Two plastic wheels carry one end of a garden grill, and this piece joins them through the two legs at that end. Measured from the cart's middle, the legs' outer faces are at 174 mm each side. Each wheel's hub begins at 174.5 mm, its 8.5 mm bore runs from 181 to 209 mm, and its middle is at 195 mm. Outside the bore is a recess 6.5 mm deep, 16 mm across at the bottom and 23 mm at the mouth, where whatever keeps the wheel on has to sit. The wheels must spin freely however hard the buyer tightens things. Each takes about 110 N if the cart is wheeled with a 10 kg bag still on it, and three times that over a door sill. It lives outdoors. Yearly need: 20,000.

The wheel's load acts 21 mm outside the leg. At 330 N over a sill that is 6,900 Nmm, which an 8 mm bar carries at 138 MPa. A 6 mm bar would see 327 MPa, over the 235 MPa yield of S235. So it is 8 mm bright S235 bar, sawn to 441 mm and black zinc plated.

Both ends are turned down and threaded M6. The shoulders stand at 209.5 mm from the middle, 0.5 mm beyond the wheel's seat. A washer and lock nut tighten against the shoulder and never against the wheel, so it stays free.

Each turned end is 11 mm long, enough for a 1.6 mm washer and a 7.3 mm lock nut. A relief 4.6 mm in diameter and 1.6 mm wide lets the thread run out before the shoulder, so the washer seats flat. The ends are chamfered to start the nut.

CAD program (CadQuery, mm):

```python
"""Axle. Ends M6; the washers seat on the shoulders and leave the wheels free."""

import cadquery as cq

LEG_D = 20
LEG_Y = 164
LEG_FACE = LEG_Y + LEG_D / 2
HUB_H = 20.5
HUB_SEAT = 14
WHEEL_Y = LEG_FACE + 0.5 + HUB_H
AXLE_D, AXLE_Y, AXLE_END, AXLE_RELIEF = 8, WHEEL_Y + HUB_SEAT + 0.5, 11, (4.6, 1.6)

d, wide = AXLE_RELIEF
axle = (
    cq.Workplane("XZ")
    .polyline([
        (0, 0), (AXLE_D / 2, 0), (AXLE_D / 2, AXLE_Y), (d / 2, AXLE_Y), (d / 2, AXLE_Y + wide), (3, AXLE_Y + wide),
        (3, AXLE_Y + AXLE_END - 0.7), (2.3, AXLE_Y + AXLE_END), (0, AXLE_Y + AXLE_END),
    ])
    .close()
    .revolve(360, (0, 0, 0), (0, 1, 0))
    .mirror("XY", union=True)
)

result = axle
```
